The right arm of a 160 mm toy astronaut is posed by hand and stays where it is put, held by a rubber ring 5 mm across that is squeezed to 1.9 mm between arm and body, with up to 5 N mm of friction. It sits on a steel shoulder pin of 2.5 mm, knurled near its tip, which stands 9.4 mm out of the body's flank, 90 mm above the floor. A winding key with a 7.6 mm hub turns in the arm's own plane, its top going forward as it is wound, its wings sweeping a circle of 11.6 mm radius about a point 61.3 mm below and 4 mm ahead of the pin; the arm may touch it but must never stop the winding. We need 100,000 a year, and they should survive a 0.75 m fall.

Friction of 5 N mm is little, so the arm can be a light half shell. It is moulded in ABS, open toward the body and cored from that side, with walls of about 1.3 mm. Empty, it weighs about 3 g, and 0.03 N at 21 mm is only 0.6 N mm for the rubber to hold.

The pin presses into a 5.2 mm boss with a 2.46 mm bore. The bore is 7.5 mm deep and the pin bottoms in it, which sets the squeeze on the ring without a gauge. A 1 mm gusset ties the boss to the shell, down to 18 mm below the pin.

The hand reaches 62 mm from the shoulder, while the key's circle begins at 50 mm. Hanging about 10 degrees forward, the hand just clears it. Left lower, it should be swept forward by the key, which is to be tested; I accept that for an arm of natural length. Swung over the top and down behind the key, the hand can't pass the hub, and the rising wing has to push it back. It might wedge there and stop the winding, so that is to be tested too; if it does, the arm must end short of the key's circle.

CAD program (CadQuery, mm):

```python
"""Right arm."""

import math
import cadquery as cq

RIB = 1  # at its tip
DRAFT = 2
RIB_DRAFT = 0.6
LEAD_IN = 0.25
ELBOW = (-23, -7.7, 7.8, 9.3, 2.4)
SLEEVE = [(10.6, -1.2, 1.2, 1.2, 2), (9.8, -4, 4, 4, 2), (7.2, -7.2, 7.2, 7.3, 2.2), (3, -9, 9, 9.3, 2.3), (-2, -9.2, 9.2, 9.9, 2.4), (-12, -8.5, 8.5, 9.8, 2.4), ELBOW]
FOREARM = [ELBOW, (-28, -8.9, 6.6, 9, 2.4), (-34, -10, 4.6, 8.3, 2.4)]
CUFF = [(-32, -10.3, 6, 9.3, 2.4), (-38, -11.2, 3.2, 8.3, 2.4), (-44.5, -12, 0.2, 7, 2.4)]
HAND = [(-41, -10.2, 0.2, 6, 2.3), (-44, -12.8, 0.7, 7.2, 2.3), (-47, -14.6, 0, 7.2, 2.3), (-51, -15.2, -1.6, 6.6, 2.3),
        (-55.5, -14.6, -3.7, 5.1, 2.2), (-59.5, -12.8, -5.6, 3, 2.1), (-62, -10, -7.6, 1, 2)]
ARM_ROOM = [(9.2, -1.2, 1.2, 1.2, 2), (8.4, -3.8, 3.8, 3.6, 2), (6.3, -6.2, 6.2, 6.3, 2.2), (2.7, -7.7, 7.7, 8, 2.3), (-2, -7.9, 7.9, 8.6, 2.4),
            (-12, -7.2, 7.2, 8.5, 2.4), (-23, -6.5, 6.5, 8, 2.4), (-33, -8.7, 3.9, 7.4, 2.4), (-43, -10.5, -0.5, 5.9, 2.4),
            (-48, -13.4, -1.8, 5.8, 2.3), (-55, -13.2, -4.8, 3.9, 2.2), (-58.5, -11.8, -6.5, 2.2, 2.1), (-60.2, -9.9, -7.9, 0.9, 2)]
PATCH_Z, PATCH, PATCH_H, BUTTON_Z, BUTTON_R = -9.7, (8, 15), 0.6, -7.5, 1.4
KNUCKLE, FINGER_ANGLE, FINGER_PITCH, GROOVE_L, GROOVE_W, GROOVE_DEPTH = (-7.3, -49.8), 235, 2.8, 16, 0.8, 0.4
ARM_BOSS_D, GUSSET_L, GUSSET_SLOPE = 5.2, 20, 25
AXLE_D = 2.5
AXLE_TIP = 7.5
ARM_GRIP = 0.04


def reach(start, distance, angle):
    return start[0] + distance * math.cos(math.radians(angle)), start[1] + distance * math.sin(math.radians(angle))


def running_total(lengths):
    totals = [0]
    for length in lengths:
        totals.append(totals[-1] + length)
    return totals


def span_at(totals, s):
    """Index of the span that holds the distance s."""
    return min(sum(total <= s for total in totals), len(totals) - 1) - 1


def evened(rows, count, sizes):
    """Rows at even steps, on curves that pass through the given ones and never overshoot them."""
    steps = [math.hypot(b[0] - a[0], max(abs(b[k] - a[k]) for k in range(1, sizes + 1))) for a, b in zip(rows, rows[1:])]
    rates = [[(v - u) / h for u, v in zip(a, b)] for a, b, h in zip(rows, rows[1:], steps)]
    slopes = [rates[0], *([2 * p * q / (p + q) if p * q > 0 else 0 for p, q in zip(a, b)] for a, b in zip(rates, rates[1:])), rates[-1]]
    ends, out = running_total(steps), []
    for i in range(count):
        s = ends[-1] * i / (count - 1)
        k = span_at(ends, s)
        t, h = (s - ends[k]) / steps[k], steps[k]
        out.append([(1 + 2 * t) * (1 - t) ** 2 * a + t * (1 - t) ** 2 * h * p + t * t * (3 - 2 * t) * b + t * t * (t - 1) * h * q
                    for a, b, p, q in zip(rows[k], rows[k + 1], slopes[k], slopes[k + 1])])
    return out


def arch(plane, u0, u1, high, fullness, draft=DRAFT, count=16):
    """A section on a straight base from u0 to u1. Fullness 2 is half an ellipse, 7 nearly square; the sides lean in by draft."""
    mid, half, lean = (u0 + u1) / 2, (u1 - u0) / 2, math.tan(math.radians(draft)) * high
    fine = []
    for k in range(401):
        c, rise = math.cos(k * math.pi / 400), math.sin(k * math.pi / 400) ** (2 / fullness) if 0 < k < 400 else 0
        fine.append(plane.origin + plane.xDir * (mid + (half - lean * rise) * math.copysign(abs(c) ** (2 / fullness), c)) + plane.yDir * (high * rise))
    run = running_total((b - a).Length for a, b in zip(fine, fine[1:]))
    points = [fine[0]]
    for k in range(1, count):
        s = run[-1] * k / count
        i = span_at(run, s)
        points.append(fine[i] + (fine[i + 1] - fine[i]) * ((s - run[i]) / (run[i + 1] - run[i])))
    points.append(fine[-1])
    ways = [(plane.yDir * (way * high) - plane.xDir * lean).normalized() * (run[-1] / count) for way in (1, -1)]
    return cq.Wire.assembleEdges([
        cq.Edge.makeSpline(points, tangents=ways, parameters=list(range(count + 1)), scale=False),
        cq.Edge.makeLine(fine[-1], fine[0]),
    ])


def arm_loft(rows, grow=0, count=20):
    up = math.tan(math.radians(DRAFT))
    return cq.Solid.makeLoft([
        arch(cq.Plane((0, 0, z), (0, 1, 0), (-up, 0, -1)), y0 - grow, y1 + grow, h + grow, n, count=10)
        for z, y0, y1, h, n in evened(rows, count, 3)
    ])


def arm_skin():
    grooves = (
        cq.Workplane("YZ", origin=(-1, 0, 0))
        .transformed(offset=(*reach(KNUCKLE, GROOVE_L / 2, FINGER_ANGLE), 0), rotate=(0, 0, FINGER_ANGLE))
        .rarray(1, FINGER_PITCH, 1, 3)
        .slot2D(GROOVE_L, GROOVE_W)
        .extrude(10)
        .cut(cq.Workplane(obj=arm_loft([*HAND[:-1], (HAND[-1][0] + GROOVE_DEPTH, *HAND[-1][1:])], -GROOVE_DEPTH, 12)))
    )
    button = cq.Workplane("XY", origin=(SLEEVE[4][3] + PATCH_H + 0.4 - BUTTON_R, 0, BUTTON_Z)).sphere(BUTTON_R)
    patch = (
        cq.Workplane("YZ", origin=(6, 0, PATCH_Z))
        .placeSketch(cq.Sketch().rect(*PATCH).vertices().fillet(1))
        .extrude(6, taper=DRAFT)
        .intersect(cq.Workplane(obj=arm_loft(SLEEVE[3:7], PATCH_H, 8)))
        .union(button)
    )
    return (
        cq.Workplane(obj=arm_loft(HAND, count=12))
        .cut(grooves)
        .union(cq.Workplane(obj=arm_loft(CUFF, count=5)))
        .union(cq.Workplane(obj=arm_loft(FOREARM, count=5)))
        .union(cq.Workplane(obj=arm_loft(SLEEVE, count=24)))
        .union(patch)
    )


def arm_boss():
    """The boss for the shoulder pin, and its gusset."""
    low = 2 * GUSSET_L
    below_slope = (
        cq.Workplane("XZ")
        .polyline([(0, 0), (0, -low), (low * math.tan(math.radians(GUSSET_SLOPE)), -low)])
        .close()
        .extrude(5, both=True)
    )
    gusset = (
        cq.Workplane("YZ")
        .center(0, -GUSSET_L / 2)
        .rect(RIB, GUSSET_L)
        .extrude(12, taper=-RIB_DRAFT)
        .cut(below_slope)
    )
    return (
        gusset
        .union(cq.Workplane("YZ").circle(ARM_BOSS_D / 2).extrude(12, taper=-RIB_DRAFT))
        .cut(cq.Workplane("YZ").circle((AXLE_D - ARM_GRIP) / 2).extrude(AXLE_TIP))
        .cut(cq.Workplane("YZ").circle(AXLE_D / 2 + LEAD_IN).extrude(2 * LEAD_IN, taper=40))
    )


def arm_hollow():
    return cq.Workplane(obj=arm_loft(ARM_ROOM, count=36)).cut(arm_boss())


def make_left_arm():
    return arm_skin().cut(arm_hollow())


result = make_left_arm().mirror("YZ")
```
